The suction duct of a window cleaning robot is a cover standing on the chassis floor. Air must not leak in under its edge. Datum: fan axis, heights from the chassis floor.

- A groove follows a closed path with corners at (x, y, radius) = (83.0, −26.5, 5.5), (108.5, 1.7, 5.5), (37.5, 65.6, 9), (15.9, 41.7, 6), (−17, 41.7, 10), (−32.2, 26.5, 10), then the same six turned by 180°.
- The groove is 4.3 mm wide at its top, 4.2 mm at the floor and 3.5 mm deep.
- Two of the screw bosses, 6 mm across, stand at (−4.0, 46.1) and (4.0, −46.1). They cut into the groove's outer side and leave it only 3.4 mm wide there.
- The cover's edge, 1.6 mm wide, stops 2 mm above the floor on the path's middle. Two soft lead grommets, 4.2 mm thick, stand at the same height.
- Only eight screws pull the cover down, so it must close with little force.
- Pressure difference 3.6 kPa; damp air; 100,000 a year.

Eight screws for a path of about half a metre can't squeeze solid rubber evenly, so the gasket is soft foam. Its cells are closed, because open ones would let damp air through.

It is 3 mm thick and the cover's edge leaves it 2 mm, a squeeze of a third. That takes up a warped edge and still seals where the cover sits a little high. The groove's sides rise 0.5 mm above the free foam, so it can't creep out before the cover comes down.

The strip is 4 mm wide. In a groove that narrows to 4.2 mm it drops in without stretching, and the 1.6 mm edge meets foam even if it stands a millimetre off the middle. Only beside the two bosses is the strip 0.6 mm too wide. There it must be pressed down with a finger, and the soft foam gives sideways over less than 4 mm of its length. A notch in the strip would spare this, but would leave the edge hardly any foam to spare on that side.

A steel-rule die cuts the whole loop in one piece. This wastes the foam inside the loop, but a straight strip would have a joint that can leak and would have to be fed round twelve corners by hand.

The model, in CadQuery:

```python
"""Duct gasket."""

import cadquery as cq

WHEEL_X = 82
DRIVE_SLANT = 42
DRIVE = cq.Location((WHEEL_X, 0, 0), (0, 0, 1), 180 - DRIVE_SLANT)
GASKET_W = 4
GASKET_T = 3
DUCT_BACK, DUCT_SIDE, DUCT_END, DUCT_INNER, DUCT_FAN = -18.5, 19, 77, 13.2, 17


def rounded(corners):
    """The outline of a polygon whose corners (x, y, radius) are rounded."""
    outline = cq.Wire.makePolygon([cq.Vector(x, y, 0) for x, y, _ in corners], close=True)
    for x, y, r in corners:
        corner = min(outline.Vertices(), key=lambda v: (v.Center() - cq.Vector(x, y, 0)).Length)
        outline = outline.fillet2D(r, [corner])
    return outline


def on_drive(x, y):
    """Where a point of a drive's own plan lies in the robot's."""
    p = (DRIVE * cq.Location((x, y, 0))).toTuple()[0]
    return p[0], p[1]


def duct_corners():
    """The middle of the duct's wall: round both drives and the fan."""
    plan = [(DUCT_BACK, DUCT_SIDE, 5.5), (DUCT_BACK, -DUCT_SIDE, 5.5), (DUCT_END, -DUCT_SIDE, 9), (DUCT_END, DUCT_INNER, 6)]
    half = [(*on_drive(x, y), r) for x, y, r in plan]
    top, trunk = half[3][1], -half[0][1]
    half += [(-DUCT_FAN, top, 10), (-DUCT_FAN - top + trunk, trunk, 10)]
    return half + [(-x, -y, r) for x, y, r in half]


duct = cq.Workplane("XY").newObject([rounded(duct_corners())])

outer = duct.toPending().offset2D(GASKET_W / 2).extrude(GASKET_T)
inner = duct.toPending().offset2D(-GASKET_W / 2).extrude(GASKET_T)

result = outer.cut(inner)
```
